This part holds the cooling blower behind a servo motor, guides its air forward and houses its electrical terminals. Sizes in mm from the motor's rear face: z rearward, y up from the axis, x right seen from behind.

- Motor face: 200 x 183, with air ducts in its corners. M5 threads at (86, -16), (24, 86), (-86, 16), (-16, -86), each under a hole of 9 by 2.5 deep.
- Motor bolts at (±89, ±42) must stay within reach of a key.
- An encoder cover, 98 across, stands out to z 16.
- Blower: 0.85 kg, flange 64 across at z 31, four M4 screws at radius 25; impeller 142 across. Its four leads enter the terminal box through a grommet, which needs a hole of 8.
- Wire guard at z 84: M4 screws at x ±81, eight spokes 2.5 wide, the six between the screws reaching radius 76.2. The spokes lie from z 81 to 85.
- Terminals: three-pole strip, capacitor 32 x 20 x 11, two earth screws, M16 cable entry. Lid 60 square, M3 screws on a 50 square, over 1.5 foam.
- 2,000 a year.

Square air ducts, a round fan and a terminal box in one thin piece call for die casting, in A380. The skin changes from the motor's square to a round barrel between z 3 and 30. The barrel bore starts at 73.2 mm radius, 2.2 mm outside the impeller, and opens rearward with 1 degree of draft.

A 4 mm thick disc carries the blower on four struts, each 4 mm wide and 9 mm deep, so little of the air path is blocked. Recesses in the sides keep the motor bolts reachable.

Hollow pegs, 8.6 mm across and 2 mm long, locate the cowl round its screws. The uneven screw pattern lets it fit one way only.

The terminal box stands on the upper left, and one slide forms its inside from above. Four pips 1 mm high stop the lid, so the foam is squeezed by a third. Six notches in the rim take the guard's free spokes.

The part in CadQuery (millimetres):

```python
"""Cowl."""

from math import atan2, cos, degrees, radians, sin, tan
import cadquery as cq

REAR_L = 44
COWL_L = 84
HALF_W, HALF_H, CORNER_R = 101, 92.5, 5     # the motor's half sizes REAR_L ahead of its rear face, to which it narrows by DRAFT
DRAFT = 1
CORE_DRAFT = 2
CLEAR = {3: 3.4, 4: 4.5, 5: 5.5, 8: 9, 10: 11}
PITCH = {3: 0.5, 4: 0.7, 5: 0.8, 8: 1.25, 10: 1.5, 12: 1.75, 16: 1.5, 50: 1.5}
TAP_DRILL = {3: 2.5, 4: 3.3, 5: 4.2, 8: 6.8, 10: 8.5, 12: 10.2, 16: 14.5}
LUG_W = 16
BOLT_SIDE = 42
POCKET_FLOOR, POCKET_MOUTH, POCKET_AT = 81, 34, 8
COWL_SCREW_OUT, COWL_SCREW_SIDES = 86, (-16, -24, -16, -16)     # the upper one stands aside, so that the cowl fits one way only
COWL_LIP, CONE_END, COWL_R, COWL_BORE_R, COWL_WALL = 3, 30, 77.5, 73.2, 2.5
GUARD_PITCH, COWL_RIB = 162, 9.5
SPOKES = 8
SPOKE_W = 2.5
SPOKE_SUNK = 3
MOUNT_AT, MOUNT_T, MOUNT_D, STRUT_W, STRUT_H, FAN_SCREW_R = 27, 4, 68, 4, 9, 25
COWL_SEAT, PEG_D, PEG_L = 5, 8.6, 2
BOX_X, BOX_Z, BOX_SIZE, BOX_TOP, BOX_BOTTOM = -46, 46, 60, 89, 59.5
BOX_ROOM, BOX_FLOOR, BOX_GUSSET = 53, 63.5, -53
LID_PITCH = 50
PIP_D = 6
PIP_H = 1
ENTRY_Y, ENTRY_Z, ENTRY_D, ENTRY_SEAT, ENTRY_WALL = 77.5, 51, 16, 21, 6
STRIP = (-41, 74, 51)
POLE_PITCH = 8
CAPACITOR_L, CAPACITOR_T, CAPACITOR_H, CAPACITOR_LUG = 32, 11, 20, 4.5      # CBB61 case, on edge; from its screw to the case
CAPACITOR_BOSS, BOX_EARTHS = (-34.5, 79, 33), ((-42, 77, 67.5), (-58, 74, 67.5))        # earth screws: the blower's, the supply's
FAN_LEAD_HOLE = (-25, 34)
FAN_LEAD_D = 8
FAN_LEAD_DRILL = 24


def outline(points, z=0):
    """A wire at height z through corners (x, y) or (x, y, radius)."""
    ends, edges = [], []
    for k, point in enumerate(points):
        here, before, after = (cq.Vector(p[0], p[1], z) for p in (point, points[k - 1], points[(k + 1) % len(points)]))
        if len(point) == 2:
            ends.append((here, here))
            continue
        a, b = (before - here).normalized(), (after - here).normalized()
        half = a.getAngle(b) / 2
        ends.append((here + a * (point[2] / tan(half)), here + b * (point[2] / tan(half))))
        middle = here + (a + b).normalized() * (point[2] * (1 / sin(half) - 1))
        edges.append(cq.Edge.makeThreePointArc(ends[-1][0], middle, ends[-1][1]))
    edges += [cq.Edge.makeLine(ends[k - 1][1], ends[k][0]) for k in range(len(ends)) if (ends[k - 1][1] - ends[k][0]).Length > 1e-6]
    return cq.Wire.assembleEdges(edges)


def grown(points, margin):
    """The corners of an outline, counterclockwise, with its sides moved out by the margin."""
    if sum(points[k - 1][0] * p[1] - p[0] * points[k - 1][1] for k, p in enumerate(points)) < 0:
        points = points[::-1]
    corners = []
    for k, point in enumerate(points):
        here, before, after = (cq.Vector(p[0], p[1], 0) for p in (point, points[k - 1], points[(k + 1) % len(points)]))
        a, b = (here - before).normalized(), (after - here).normalized()
        reach = margin / (1 + a.dot(b))
        swell = margin if a.cross(b).z > 0 else -margin
        corners.append((here.x + reach * (a.y + b.y), here.y - reach * (a.x + b.x), *(r + swell for r in point[2:])))
    return corners


def oblong(x0, y0, x1, y1, *radius):
    return [(x0, y0, *radius), (x1, y0, *radius), (x1, y1, *radius), (x0, y1, *radius)]


def turned(point, angle):
    c, s = cos(radians(angle)), sin(radians(angle))
    return (point[0] * c - point[1] * s, point[0] * s + point[1] * c, *point[2:])


def flipped(points, sx, sy=1):
    return [(p[0] * sx, p[1] * sy, *p[2:]) for p in points]


def ring_of(radius, count, start=0):
    return [turned((radius, 0), start + k * 360 / count) for k in range(count)]


def slope(length, angle=DRAFT):
    return length * tan(radians(angle))


def drafted(points, z0, z1, angle=DRAFT, true_at=None):
    """The outline from z0 up to z1, narrowing upward by the angle, and true to size at z0 or at true_at."""
    true_z = z0 if true_at is None else true_at
    ends = [outline(grown(points, slope(true_z - z, angle)), z) for z in (z0, z1)]
    return cq.Workplane(obj=cq.Solid.makeLoft(ends, True))


def disc(d, z0, z1, angle=DRAFT, x=0, y=0):
    """A drafted disc from z0 up to z1, true to size at z0."""
    return cq.Workplane(obj=cq.Solid.makeCone(d / 2, d / 2 - slope(z1 - z0, angle), z1 - z0, cq.Vector(x, y, z0)))


def drilled(plane, at, d, depth, core=None, core_depth=None):
    """A hole down the plane's y from a point, that ends in the drill's point; with a core, d is its thread or reamed part."""
    r, end = (core or d) / 2, core_depth or depth
    wall = [(d / 2, 0)]
    wall += [(d / 2, -depth), (r, -depth), (r, -end)] if core else [(r, -end)]
    points = [(0, 0), *wall, (0, -end - r / tan(radians(59)))]
    return cq.Workplane(plane, origin=at).polyline(points).close().revolve(360, (0, 0), (0, 1))


def drill_depth(size, depth):
    return depth + 2 * PITCH[size]


def tapped(plane, at, size, depth):
    return drilled(plane, at, size, depth, TAP_DRILL[size], drill_depth(size, depth))


QUADRANTS = ((1, 1), (-1, 1), (-1, -1), (1, -1))
COWL_SCREWS = [turned((COWL_SCREW_OUT, side), 90 * k) for k, side in enumerate(COWL_SCREW_SIDES)]
STRIP_BOSSES = [(*STRIP[:2], STRIP[2] + side * POLE_PITCH / 2) for side in (-1, 1)]
FAN_SCREWS = ring_of(FAN_SCREW_R, 4, 45)
GUARD_SCREWS = ring_of(GUARD_PITCH / 2, 2)
LID_SCREWS = [(sx * LID_PITCH / 2, sy * LID_PITCH / 2) for sx, sy in QUADRANTS]
M4_THREAD = 9.5
M3_THREAD = 7.5
BOSS_THREAD = 6.5
STUD_THREAD = 8.5


def pocket_outline(side, grow=0):
    """The recess behind a motor bolt; it carries on the pocket in the motor's side, where the bolt's head lies."""
    sx, sy = side
    flare = (POCKET_MOUTH - LUG_W) / 2 / (HALF_W - POCKET_FLOOR)
    root, mouth = LUG_W / 2 + 0.65 * grow, LUG_W / 2 + 0.65 * grow + flare * (HALF_W + 5 - POCKET_FLOOR + grow)
    points = [(POCKET_FLOOR - grow, BOLT_SIDE - root, 3 + grow), (HALF_W + 5, BOLT_SIDE - mouth), (HALF_W + 5, BOLT_SIDE + mouth), (POCKET_FLOOR - grow, BOLT_SIDE + root, 3 + grow)]
    return flipped(points, sx, sy)


def upright(points, y0, y1, angle):
    """A drafted prism that stands along y, true to size at its top; the outline is given in x and z."""
    return drafted(points, -y1, -y0, angle).rotate((0, 0, 0), (1, 0, 0), 90)


def upright_disc(d, x, z, y0, y1, angle):
    """A drafted disc that stands along y, true to size at its top."""
    return disc(d, -y1, -y0, angle, x, z).rotate((0, 0, 0), (1, 0, 0), 90)


def rear_outline(inset=0):
    """The square of the motor's rear face."""
    shrink = slope(REAR_L) + inset
    return oblong(shrink - HALF_W, shrink - HALF_H, HALF_W - shrink, HALF_H - shrink, CORNER_R - shrink / 2)


def lofted_cone(inset, z0, radius, z1):
    """From the square of the motor's rear face to the round barrel."""
    square = outline(rear_outline(inset), z0)
    spokes = sorted(degrees(atan2(v.Y, v.X)) % 360 for v in square.Vertices())
    spots = [a + (8 if k % 2 else -8) for k, a in enumerate(spokes)]
    arcs = [cq.Edge.makeCircle(radius, cq.Vector(0, 0, z1), cq.Vector(0, 0, 1), a, b) for a, b in zip(spots, spots[1:] + [spots[0] + 360])]
    return cq.Workplane(obj=cq.Solid.makeLoft([square, cq.Wire.assembleEdges(arcs)], True))


def screw_recess(k, grow=0):
    x, y, r = COWL_SCREW_OUT, COWL_SCREW_SIDES[k], 5 + grow
    return [turned(p, 90 * k) for p in [(x - r, y - r, r), (HALF_W + 5, y - r), (HALF_W + 5, y + r), (x - r, y + r, r)]]


def cowl_skin():
    return (
        drafted(rear_outline(), 0, COWL_LIP, 0)
        .union(lofted_cone(0, COWL_LIP, COWL_R, CONE_END))
        .union(disc(2 * COWL_R, CONE_END, COWL_L))
    )


def box_room():
    """The inside of the terminal box, which a slide forms from above."""
    half, boss = BOX_ROOM / 2, LID_PITCH / 2 - 5
    quarter = [(half, boss, 1), (boss, boss, 3), (boss, half, 1)]
    inside = [(BOX_X + x, BOX_Z + z, r) for k in range(4) for x, z, r in (turned(p, 90 * k) for p in quarter)]
    room = upright(inside, BOX_FLOOR, BOX_TOP, CORE_DRAFT).cut(cowl_skin())
    (x, y, z), gap = CAPACITOR_BOSS, 0.7        # the cone is cut back under the capacitor
    side = CAPACITOR_T / 2 + gap + slope(CAPACITOR_H / 2, CORE_DRAFT)
    room = room.union(upright(oblong(x - CAPACITOR_L, z - side, x - CAPACITOR_LUG + 2 * gap, z + side, 1), y - CAPACITOR_H / 2 - gap, y, CORE_DRAFT))
    wall = BOX_X - BOX_SIZE / 2
    room = room.cut(upright(oblong(wall - 3, ENTRY_Z - ENTRY_SEAT / 2, wall + ENTRY_WALL, BOX_Z + half, 2), BOX_FLOOR - 1, BOX_TOP, -CORE_DRAFT))
    (x, y, z), reach = STRIP, POLE_PITCH / 2 + 3.5
    room = room.cut(upright(oblong(x - 3.5, z - reach, x + 3.5, z + reach, 3), BOX_FLOOR - 1, y, -CORE_DRAFT))
    room = room.cut(upright_disc(7, CAPACITOR_BOSS[0], CAPACITOR_BOSS[2], BOX_FLOOR - 1, CAPACITOR_BOSS[1], -CORE_DRAFT))
    for x, y, z in BOX_EARTHS:
        room = room.cut(upright(oblong(x - 4, z - 4, x + 4, BOX_Z + half + 4, 3.5), BOX_FLOOR - 1, y, -CORE_DRAFT))
    return room


def cowl_casting():
    box_front, box_back = BOX_Z - BOX_SIZE / 2, BOX_Z + BOX_SIZE / 2

    air = lofted_cone(COWL_WALL, 0, COWL_BORE_R, MOUNT_AT)
    air = air.union(drafted(oblong(BOX_X - BOX_ROOM / 2, BOX_FLOOR - 10, BOX_X + BOX_ROOM / 2, BOX_TOP - 3, 2), 0, box_front, CORE_DRAFT))
    for side in QUADRANTS:
        air = air.cut(drafted(pocket_outline(side, COWL_WALL), 0, MOUNT_AT, -DRAFT, true_at=POCKET_AT - REAR_L))
    for k in range(4):
        air = air.cut(drafted(screw_recess(k, COWL_WALL), 0, MOUNT_AT, -CORE_DRAFT, true_at=COWL_SEAT))

    # the impeller's room, less the motor mount and its four struts
    barrel = disc(2 * COWL_BORE_R, MOUNT_AT, COWL_L, -DRAFT).cut(disc(MOUNT_D, MOUNT_AT, MOUNT_AT + MOUNT_T, 3))
    web = [(MOUNT_D / 2 - 2, MOUNT_AT), (COWL_R, MOUNT_AT), (COWL_R, MOUNT_AT + STRUT_H), (MOUNT_D / 2 + 4, MOUNT_AT + STRUT_H), (MOUNT_D / 2 - 2, MOUNT_AT + MOUNT_T)]
    strut = drafted(oblong(0, -STRUT_W / 2, COWL_R + 5, STRUT_W / 2), MOUNT_AT, MOUNT_AT + STRUT_H, 3).intersect(
        cq.Workplane("XZ").polyline(web).close().revolve(360, (0, 0), (0, 1))
    )
    for angle in range(0, 360, 90):
        barrel = barrel.cut(strut.rotate((0, 0, 0), (0, 0, 1), angle))

    near, far, under = BOX_X - BOX_SIZE / 2, BOX_X + BOX_SIZE / 2, BOX_BOTTOM + 1
    box = [(near, under, 2), (BOX_GUSSET, under, 2), (BOX_GUSSET, under - 8), (far, under - 8), (far, BOX_TOP + 5), (near, BOX_TOP + 5)]
    cowl = (
        drafted(box, 0, box_back, 0.8, true_at=box_back)
        .cut(cq.Workplane("XZ", origin=(0, BOX_TOP, 0)).rect(400, 400).extrude(-20))
        .union(cowl_skin())
    )
    for side in (1, -1):
        rib = [(COWL_BORE_R, -COWL_RIB / 2), (GUARD_PITCH / 2 + COWL_RIB / 2, -COWL_RIB / 2, COWL_RIB / 2 - 0.5), (GUARD_PITCH / 2 + COWL_RIB / 2, COWL_RIB / 2, COWL_RIB / 2 - 0.5), (COWL_BORE_R, COWL_RIB / 2)]
        cowl = cowl.union(drafted(flipped(rib, side), COWL_LIP + 5, COWL_L, 0.8, true_at=(CONE_END + COWL_L) / 2))
    for side in QUADRANTS:
        cowl = cowl.cut(drafted(pocket_outline(side), 0, CONE_END, -DRAFT, true_at=POCKET_AT - REAR_L))
    for k in range(4):                  # screw recesses
        cowl = cowl.cut(drafted(screw_recess(k), COWL_SEAT, CONE_END, -CORE_DRAFT))
    notch = drafted(oblong(COWL_BORE_R - 2, -SPOKE_W / 2 - 0.4, COWL_R + 2, SPOKE_W / 2 + 0.4), COWL_L - SPOKE_SUNK, COWL_L, -3)
    for k in range(SPOKES):
        if k % (SPOKES // 2):
            cowl = cowl.cut(notch.rotate((0, 0, 0), (0, 0, 1), k * 360 / SPOKES))
    cowl = cowl.cut(air).cut(barrel).cut(box_room())
    for x, z in LID_SCREWS:
        cowl = cowl.union(upright_disc(PIP_D, BOX_X + x, BOX_Z + z, BOX_TOP, BOX_TOP + PIP_H, -CORE_DRAFT))
    for x, y in COWL_SCREWS:            # hollow pegs that locate it
        cowl = cowl.union(disc(PEG_D - 2 * slope(PEG_L, 3), -PEG_L, 0, -3, x, y))
    return cowl


wall = BOX_X - BOX_SIZE / 2
cowl = (
    cowl_casting()
    .cut(cq.Workplane("XY", origin=(0, 0, -PEG_L)).pushPoints(COWL_SCREWS).circle(CLEAR[5] / 2).extrude(PEG_L + COWL_SEAT))
    .cut(cq.Workplane("XY", origin=(0, 0, MOUNT_AT)).pushPoints(FAN_SCREWS).circle(CLEAR[4] / 2).extrude(MOUNT_T))
)
for x, y in GUARD_SCREWS:
    cowl = cowl.cut(tapped("XZ", (x, y, COWL_L), 4, M4_THREAD))
for x, z in LID_SCREWS:
    cowl = cowl.cut(tapped("XY", (BOX_X + x, BOX_TOP + PIP_H, BOX_Z + z), 3, M3_THREAD))
for boss in (*STRIP_BOSSES, CAPACITOR_BOSS):
    cowl = cowl.cut(tapped("XY", boss, 3, BOSS_THREAD))
for boss in BOX_EARTHS:
    cowl = cowl.cut(tapped("XY", boss, 4, STUD_THREAD))
cowl = cowl.cut(drilled("XY", (FAN_LEAD_HOLE[0], BOX_TOP, FAN_LEAD_HOLE[1]), FAN_LEAD_D, FAN_LEAD_DRILL))
entry = cq.Workplane("YZ", origin=(wall, ENTRY_Y, ENTRY_Z))     # M16 x 1.5 cable entry, spot-faced
cowl = cowl.cut(entry.circle(ENTRY_SEAT / 2).extrude(-2)).cut(entry.circle(ENTRY_D / 2).extrude(ENTRY_WALL + 1))

result = cowl
```
